Design the piece that anchors a wire conduit in the inner end of a drone's arm tube. Distances run from the tube's end face, positive into the tube.

- Tube: 30 mm outside, 27 mm bore.
- An M3 bolt crosses the tube at +12 mm, through its axis.
- The tube sits in a clamp bored 30.1 mm. The clamp's shoulder is at −1 mm, and a 24 mm bore continues to its open face at −7 mm. Nothing may project beyond that face.
- The conduit, 11 mm outside, arrives on the axis from the open side and must stay fixed when it is pushed and pulled as the arm folds.
- Six wires of 2.4 mm leave the conduit and pass the bolt, three on each side. They must not chafe on it in flight vibration.

The yearly quantity is 80.

One printed nylon piece can hold the conduit and shield the bolt; machining the same shape would take several set-ups. PA12 is also kind to wire insulation.

A 1 mm flange lies between the tube's end and the clamp's shoulder, so it fixes the position. In front of it a 16 mm spigot with an 11.2 mm bore takes the conduit, which is bonded in. The spigot ends at −6.5 mm, half a millimetre behind the open face.

Inside the tube runs a 26.7 mm shell with a 1.4 mm wall, 17 mm long. It carries a 6 mm round bridge across the middle, drilled 3.4 mm for the M3 bolt. The bolt therefore runs inside nylon where the wires pass, and it also keeps the holder from turning or pulling out. The shell is open above and below the bridge, with room for three wires on each side.

The model, in FreeCAD:

```python
"""Conduit holder. Sits in the tube's inner end, whose face is z = 0: it holds the conduit, and its bridge keeps the wires off the cross bolt."""

import FreeCAD as App
import Part
from FreeCAD import Vector

CLEAR = {2.5: 2.9, 2.9: 3.2, 3: 3.4, 4: 4.5}  # clearance holes
LEAD_IN = 0.5
CONDUIT_D = 11
TUBE_D = 30
TUBE_WALL = 1.5
TUBE_BOLT_IN = 12  # from each end
SLEEVE_L = 46
SLEEVE_GRIP = 40
GUIDE_T = 1
PRINT_PLAY = 0.3


def rod(at, along, d, length):
    return Part.makeCylinder(d / 2, length, Vector(*at), Vector(*along))


def turned(outline):
    """Revolves an outline of (radius, z) about the z axis."""
    points = [Vector(r, 0, z) for r, z in outline]
    section = Part.Face(Part.makePolygon(points + points[:1]))
    return section.revolve(Vector(0, 0, 0), Vector(0, 0, 1), 360)


spigot, shell = SLEEVE_L - SLEEVE_GRIP + GUIDE_T - LEAD_IN, TUBE_D - 2 * TUBE_WALL - PRINT_PLAY
length = TUBE_BOLT_IN + 5
holder = turned([(CONDUIT_D / 2 + 0.1 + LEAD_IN, -spigot), (CONDUIT_D / 2 + 2.5, -spigot), (CONDUIT_D / 2 + 2.5, -GUIDE_T), (TUBE_D / 2 - PRINT_PLAY, -GUIDE_T), (TUBE_D / 2 - PRINT_PLAY, 0),
                 (shell / 2, 0), (shell / 2, length - LEAD_IN), (shell / 2 - LEAD_IN, length), (shell / 2 - 1.4, length), (shell / 2 - 1.4, 0.5), (CONDUIT_D / 2 + 0.1, 0.5),
                 (CONDUIT_D / 2 + 0.1, LEAD_IN - spigot)])
holder = holder.fuse(rod((0, 0.7 - shell / 2, TUBE_BOLT_IN), (0, 1, 0), 6, shell - 1.4)).removeSplitter()
holder = holder.cut(rod((0, -shell, TUBE_BOLT_IN), (0, 1, 0), CLEAR[3], 2 * shell))

result = holder
Part.show(result)
```
